- Housing that keeps lens, scanning mirrors and two aiming lamps in line. 300 a year.
- Datum: lens axis on the underside, z up.
- A 10 mm beam enters from +y at x −17, z 26, turns at (−17, 0) and (0, 0), then goes down, up to 20.5° off each way.
- Neck at y 53: spigot 33.95 x 3; M4 screws at ±26, ±13 about the beam.
- Lens ring, flush below: 97.9 x 8; M3 threads at ±36.8, ±27.6. Lens 0.5 kg.
- Mirror mount standing at z 13: M4 threads at x −20 and 14.5, y −31.
- Lamp balls, 18 mm, centred at (±27, −60, 9), aimed down; clamps above, M3 threads 14 mm either side in x.
- Driver on the +x wall: M3 at y −44 and 12, z 39.
- Lid from z 61: M4 screws at x ±45, y −70 and 46.
- Dust kept out.

All seats must agree with one another, so they are cut in one block of 6061: 104 x 130 x 61 mm, hollowed from above. At 300 a year a casting tool isn't worth it, since every seat would still be milled.

The floor is 13 mm thick. The ring's 98 mm recess takes 8 of it and leaves 5 for the screws, with 3 mm of wall at the sides. The beam's window is 44 mm. At its lower rim, 18 mm under the second mirror, a corner ray is 6.7 mm off axis in x and 13.5 mm in y, so 15.1 mm in all, and the slanting beam adds 5.7 mm: 20.8 mm, where the window has 22. A 40 mm window would clip the beam by 0.8 mm in the field's corners. At 44 mm it clears the beam by 1.2 mm and stays 2 mm short of the mirror mount's foot, 24 mm from the axis.

Side walls are 4 mm. The rear one is 12, for the spigot's seat and blind M4 threads. Inside corners of 20 mm radius suit a stout cutter in a 48 mm deep pocket and leave metal for the lid's threads.

Each lamp ball rests on the rim of a 15.5 mm hole, within a 21 mm well that lets it swivel. Threads and fits are masked for anodising.

The model, in OpenSCAD:

```openscad
// Scan body.

$fn = 96;
eps = 0.01;

SIDES = [-1, 1];
PITCH = [[3, 0.5], [4, 0.7], [5, 0.8], [6, 1]];  // ISO metric coarse
CLEAR = [[3, 3.4], [4, 4.5], [5, 5.5], [6, 6.6]];
SINK = 2.24;  // ISO 10642 head, in diameters

function grid(dx, dy, x = 0, y = 0) =
    [for (i = SIDES, j = SIDES) [x + i * dx / 2, y + j * dy / 2]];

SPIGOT_SEAT = 34;
SPIGOT_L = 3;
OUTLET_HOLES = grid(52, 26);
APERTURE = 12;
SCAN_W = 104;
SCAN_FRONT = -77;
SCAN_BACK = 53;
SCAN_R = 7;
BODY_H = 61;
SCAN_WALL = 4;
SCAN_REAR_WALL = 12;
SCAN_FLOOR = 13;
ROOM_R = 20;
WINDOW_D = 44;  // the beam reaches 20.8 from the axis in the field's corners
MIRROR_GAP = 17;
MIRROR_Z = 26;
MOUNT_Y = [-38, 20];
MOUNT_LEG = 14;
RING_SEAT = 98;
RING_H = 8;
POINTER_XY = [27, -60];
SWIVEL_SEAT = 15.5;
SWIVEL_LIP = 4.5;
SWIVEL_ROOM = 21;
CLAMP_PITCH = 28;
DRIVER_Y = -16;
DRIVER_Z = 39;
DRIVER_PITCH = 56;
RING_HOLES = grid(73.6, 55.2);
MOUNT_HOLES = [for (x = [-20, 14.5]) [x, MOUNT_Y[0] + MOUNT_LEG / 2]];
LID_HOLES = grid(SCAN_W - 2 * SCAN_R, SCAN_BACK - SCAN_FRONT - 2 * SCAN_R, y = (SCAN_BACK + SCAN_FRONT) / 2);
SWIVELS = [for (s = SIDES) [s * POINTER_XY[0], POINTER_XY[1]]];
CLAMP_HOLES = [for (p = SWIVELS, s = SIDES) [p[0] + s * CLAMP_PITCH / 2, p[1]]];

module at(points) {
    for (p = points) translate(p) children();
}

// Blind threads, drilled three pitches deeper.
module tapped(points, d, depth) {
    pitch = lookup(d, PITCH);
    drilled = depth + 3 * pitch;
    at(points) {
        translate([0, 0, -depth]) cylinder(d = d, h = depth + eps);
        translate([0, 0, -drilled]) cylinder(d = d - pitch, h = drilled);
    }
}

// Countersunk hole, down from z = 0.
module csk_hole(d, csk_d, depth) {
    translate([0, 0, -depth]) cylinder(d = d, h = depth + eps);
    translate([0, 0, -csk_d / 2]) cylinder(r1 = 0, r2 = csk_d / 2 + eps, h = csk_d / 2 + eps);
}

module rounded_rect(size, r) {
    offset(r = r) offset(delta = -r) square(size);
}

// A block of the head's outline, hollow between the two heights of room.
module scan_box(height, room) {
    length = SCAN_BACK - SCAN_FRONT;
    difference() {
        translate([-SCAN_W / 2, SCAN_FRONT, 0])
            linear_extrude(height)
                rounded_rect([SCAN_W, length], SCAN_R);
        translate([-SCAN_W / 2 + SCAN_WALL, SCAN_FRONT + SCAN_WALL, room[0]])
            linear_extrude(room[1] - room[0])
                rounded_rect([SCAN_W - 2 * SCAN_WALL, length - SCAN_WALL - SCAN_REAR_WALL], ROOM_R);
    }
}

difference() {
    scan_box(BODY_H, [SCAN_FLOOR, BODY_H + eps]);

    // Underside
    translate([0, 0, -eps]) {
        cylinder(d = RING_SEAT, h = RING_H + eps, $fn = 192);
        cylinder(d = WINDOW_D, h = SCAN_FLOOR + 2 * eps);
        at(RING_HOLES) cylinder(d = lookup(3, CLEAR), h = SCAN_FLOOR + 2 * eps);
        at(MOUNT_HOLES) cylinder(d = lookup(4, CLEAR), h = SCAN_FLOOR + 2 * eps);
    }

    // Swivel seats, from the floor of the room
    at(SWIVELS) {
        translate([0, 0, SWIVEL_LIP]) cylinder(d = SWIVEL_ROOM, h = SCAN_FLOOR - SWIVEL_LIP + eps);
        translate([0, 0, -eps]) cylinder(d = SWIVEL_SEAT, h = SCAN_FLOOR);
    }

    // For socket cap screws, whose heads end 0.5 under the face
    at(CLAMP_HOLES) translate([0, 0, -eps]) {
        cylinder(d = lookup(3, CLEAR), h = SCAN_FLOOR + 2 * eps);
        cylinder(r = 3, h = 3 + 0.5 + eps);
    }

    // The beam's inlet in the rear wall, with the neck's seat and threads
    translate([-MIRROR_GAP, SCAN_BACK, MIRROR_Z]) rotate([-90, 0, 0]) {
        translate([0, 0, -SPIGOT_L - 0.5]) cylinder(d = SPIGOT_SEAT, h = SPIGOT_L + 0.5 + eps);
        translate([0, 0, -SCAN_REAR_WALL - eps]) cylinder(d = APERTURE, h = SCAN_REAR_WALL + eps);
        tapped(OUTLET_HOLES, 4, 7.5);
    }

    // Driver screws in the side wall
    for (s = SIDES)
        translate([SCAN_W / 2, DRIVER_Y + s * DRIVER_PITCH / 2, DRIVER_Z])
            rotate([0, 90, 0])
                csk_hole(lookup(3, CLEAR), SINK * 3, SCAN_WALL + 1);

    // Lid screws
    translate([0, 0, BODY_H]) tapped(LID_HOLES, 4, 12);
}
```
